- Each side plate of a jaw crusher has a window 145 mm wide. A steel block lies in it and carries an outlet-setting screw. This part lies across the window and backs up the block.
- Datum: the middle between two M24 threads in the side plate, 200 mm apart, one beyond each edge of the window.
- The block's outer face is flush with the side plate. It is 124 mm wide across the window and 220 mm long along it. On one side of the machine its middle lies 92 mm off the line of the threads. On the other it lies on that line, and shifts by up to 50 mm either way.
- The screw pushes the block outward with up to 265 kN. The block has screws of its own; take half, about 130 kN, for this part.
- Two men with hand tools take it off at every change of setting.
- Outdoors, in quarry dust. 48 a year.

This is a short beam over the window, held at both ends, with the block pressing on its middle. Half the thrust gives 66 kN x (100 - 31) mm = 4.6 kNm at mid-span. A plate 172 mm wide and 30 mm thick has a section modulus of 25,800 mm³, so it sees about 177 MPa with the block centred. That is roughly half the yield of S355. At 20 mm it would be near 400 MPa, and would bend.

The width also has to catch the block that lies off centre. With 86 mm on either side of the bolt line, the plate still overlaps that block by 104 mm.

It is 344 mm long and weighs about 14 kg, which one man can lift off.

The shape is a flat rectangle with rounded corners, so it is plasma-cut from plate. Its two 26 mm holes are drilled, the edges broken for the hands, and the plate is painted black.

The part in OpenSCAD (millimetres):

```openscad
// Window cover. Lies on the block that carries the setting screw, and so shares the screw's thrust with the block's own screws.

$fn = 96;

COVER = [172, 344, 30];
COVER_PITCH = 200;
COVER_HOLE = 26;
CORNER_RADIUS = 15;
EDGE_BREAK = 0.25;  // ground by hand on the cut edges of pieces that are too long to tumble
EPS = 0.01;

// Breaks the cut edges of both faces.
module broken_cylinder(r, h) {
    cylinder(r = r - EDGE_BREAK, h = h);
    translate([0, 0, EDGE_BREAK])
        cylinder(r = r, h = h - 2 * EDGE_BREAK);
}

module plate(size, r) {
    hull()
        for (x = [-1, 1], y = [-1, 1])
            translate([x * (size[0] / 2 - r), y * (size[1] / 2 - r), 0])
                broken_cylinder(r, size[2]);
}

module cover() {
    difference() {
        plate(COVER, CORNER_RADIUS);
        for (y = [-1, 1])
            translate([0, y * COVER_PITCH / 2, -EPS])
                cylinder(d = COVER_HOLE, h = COVER[2] + 2 * EPS);
    }
}

cover();
```
